- Gives a lens's aperture ring its six clicks.
- A hardened 2 mm ball, pushed by a spring in the ring, runs on a 21.4 mm radius about the lens axis.
- From the first setting the others lie at 29, 48, 64, 74.5 and 84° of turn.
- The plate lies in an arc-shaped recess of an aluminium flange: same centre radius, 90° between the centres of its round ends, 3.6 mm wide, 0.5 mm deep. The settings are centred in it.
- The ring turns 0.2 mm above the flange.
- Each click should hold 0.2 to 0.3 N m, so up to 14 N sideways from the ball.
- Lightly greased, -20 to +40 °C, 5,000 a year.

A hard ball would plough a track in the aluminium, so the plate is hard spring steel, blanked and pierced from 0.5 mm strip and blackened. At that thickness it lies flush with the flange. The ring, only 0.2 mm above, keeps it in the recess, and no screw or glue is needed.

It is 3.4 mm wide, which leaves 0.1 mm at each side of the recess, and its round ends follow the recess.

The six holes are 1.5 mm. A 2 mm ball sinks 1 - √(1 - 0.75²) = 0.34 mm into them, so it rests on the hole's edge and never reaches the aluminium below. Between the two closest holes, 9.5° apart, 2 mm of steel remains, and 0.95 mm at each side, enough to pierce cleanly.

The model, in OpenSCAD:

```openscad
// Click plate.

$fn = 96;

F_STOPS = [0, 29, 48, 64, 74.5, 84];  // turn from f/4 to f/5.6, 8, 11, 16 and 22
IRIS_TURN = F_STOPS[len(F_STOPS) - 1];
STOP_R = 21.4;
DETENT_ANGLE = 42;
DETENT_HOLE = 1.5;
CLICK_W = 3.4;
CLICK_T = 0.5;
CLICK_MARGIN = 3;
eps = 0.01;

function polar(r, angle) = [r * cos(angle), r * sin(angle)];

DETENTS = [for (turn = F_STOPS) polar(STOP_R, DETENT_ANGLE - IRIS_TURN + turn)];
CLICK_ARC = [STOP_R, DETENT_ANGLE - IRIS_TURN - CLICK_MARGIN, IRIS_TURN + 2 * CLICK_MARGIN];

// Outline of a round-ended slot along an arc about the axis.
module arc_slot(arc, width) {
    r = arc[0];
    start = arc[1];
    turn = arc[2];
    inner = r - width / 2;
    outer = r + width / 2;
    end = start + turn;
    steps = $fn;
    cap_steps = $fn / 2;

    polygon(concat(
        [for (i = [0 : steps]) polar(outer, start + turn * i / steps)],
        [for (i = [1 : cap_steps - 1])
            polar(r, end) + polar(width / 2, end + 180 * i / cap_steps)],
        [for (i = [0 : steps]) polar(inner, end - turn * i / steps)],
        [for (i = [1 : cap_steps - 1])
            polar(r, start) + polar(width / 2, start + 180 + 180 * i / cap_steps)]
    ));
}

module plate() {
    difference() {
        linear_extrude(CLICK_T)
            arc_slot(CLICK_ARC, CLICK_W);
        for (p = DETENTS)
            translate([p[0], p[1], -eps])
                cylinder(d = DETENT_HOLE, h = CLICK_T + 2 * eps);
    }
}

plate();
```
